Please design the long beam on the open side of a welded steel base frame. The frame carries a robot cell on a vehicle's flat top.

- Length is 755 mm. The deck sheet is welded on 130 mm above the vehicle, flush with the beam's outside.
- Two end beams butt against its inner face, one at each end. At the bottom they are cut away for 40 mm inward and 10 mm up.
- Four M8 bolts come up through the vehicle's top, 18 mm in from the beam's outside, at ±92.5 and ±352.5 mm from its middle. Nobody can reach inside to hold a nut.
- With the arm stretched out over this side, the beam presses on the vehicle with about 500 N.

We build 100 a year, one to a frame. It is painted after welding.

The load goes straight down, so a thin upright web is enough: 500 N on 755 x 3.04 mm is 0.2 N/mm². What the beam needs besides is a flat foot for the bolts. One bend in 3.04 mm S235 sheet gives both, and laser and press brake need no tooling of their own at 100 a year.

The web is 130 mm high. The foot turns 40 mm inward, measured from the outside, so it passes under the end beams' cut-outs with 3 mm to spare. The bend is 3.04 mm inside and 6.08 mm outside.

Since no nut can be held, the foot has four 11 mm holes for M8 rivet nuts. They are countersunk to 12 mm from below, so that the nuts' heads don't lift the beam off the vehicle. At 18 mm from the outside the holes stay clear of the bend. The web also has an open 22 mm hole at half height, 40 mm from one end.

CAD program (CadQuery, mm):

```python
"""Side beam."""

import cadquery as cq

RIVET_NUTS = {8: (11, 12)}  # hole, head
BEAM_H, BEAM_FOOT, DECK_T = 130, 40, 3.04
DECK_Y = (-600, 155)
LONG_BEAM = DECK_Y[1] - DECK_Y[0]
MOUNT_INSET, MOUNT_SPANS = 18, (705, 185)  # for the vehicle's M8 bolts
SIDE_HOLE_D, SIDE_HOLE_Y = 22, 115
SIDE_HOLE = (sum(DECK_Y) / 2 - SIDE_HOLE_Y, BEAM_H / 2)  # along the side beam from its middle, and up from its foot

# Bent sheet. It lies along Y, with its outside at x = 0 and its foot turned inward.
beam = (
    cq.Workplane("XZ")
    .moveTo(-BEAM_FOOT, 0)
    .lineTo(-2 * DECK_T, 0)
    .tangentArcPoint((0, 2 * DECK_T), relative=False)
    .lineTo(0, BEAM_H)
    .lineTo(-DECK_T, BEAM_H)
    .lineTo(-DECK_T, 2 * DECK_T)
    .tangentArcPoint((-2 * DECK_T, DECK_T), relative=False)
    .lineTo(-BEAM_FOOT, DECK_T)
    .close()
    .extrude(LONG_BEAM / 2, both=True)
)

# Rivet nuts, countersunk from under the foot
hole, head = RIVET_NUTS[8]
underside = cq.Workplane(cq.Plane(origin=(0, 0, 0), xDir=(1, 0, 0), normal=(0, 0, -1)))
beam = (
    beam.copyWorkplane(underside)
    .pushPoints([(-MOUNT_INSET, y) for span in MOUNT_SPANS for y in (-span / 2, span / 2)])
    .cskHole(hole, head, 90)
)

# Side opening
beam = beam.copyWorkplane(cq.Workplane("YZ")).pushPoints([SIDE_HOLE]).hole(SIDE_HOLE_D, DECK_T)

result = beam
```
